A stair-climbing carrier has two track legs. This part ties them together and takes the thrust of the actuator that tilts the load. Datum: the machine's middle and the part's own axis.
- It joins two upright steel side plates whose inner faces are 169 mm either side of the middle.
- Two 6 mm lugs, 34 mm apart and centred 35 mm left of the middle, hold the actuator's pin 82 mm ahead of the axis and 3 mm above it.
- The pin pushes rearward with 15 kN, briefly 30 kN. With the load tilted it pushes square to the belts with up to 5 kN.
- Swinging arms pass 17 mm below the axis, and the tilting frame comes down to 35 mm above it.
- Wet steps and road dirt; 200 a year.

The hard push is rearward, and the upright push acts 82 mm off the axis and twists the part. A closed section suits both, so I take 60 × 30 × 3 mm S355 tube laid flat, sawn to 338 mm and welded to the side plates.

Treated as a beam on simple supports, 15 kN at 134 mm from one end gives 1.2 kN m. Across the 60 mm way that is about 170 MPa, and 340 MPa at the actuator's peak, just inside the 355 MPa yield; the welded ends relieve it. The twist of 5 kN × 82 mm makes at most 44 MPa of shear in the walls.

At 30 mm high it clears the arms by 2 mm. The lugs can grip its front, top and bottom faces. Welding closes both ends, so one 5 mm hole in the middle of the underside vents the tube.

The model, in CadQuery:

```python
"""Cross member."""

import cadquery as cq

PLATE = 6
TRACK_X = 215
BEAM_W, BEAM_H, BEAM_WALL = 80, 30, 3
KNEE_X = TRACK_X - BEAM_W / 2 - PLATE  # inner face of a side plate, from the machine's middle
CROSS_MEMBER_W = 60


def tube_radius(wall):
    return 1.5 * wall


def box_tube(w, h, wall, length):
    bore = (
        cq.Workplane("XY")
        .box(length, w - 2 * wall, h - 2 * wall)
        .edges("|X")
        .fillet(tube_radius(wall) - wall)
    )
    return cq.Workplane("XY").box(length, w, h).edges("|X").fillet(tube_radius(wall)).cut(bore)


vent = cq.Workplane("XY", origin=(0, 0, -BEAM_H / 2)).circle(5 / 2).extrude(BEAM_WALL)

result = box_tube(CROSS_MEMBER_W, BEAM_H, BEAM_WALL, 2 * KNEE_X).cut(vent)
```
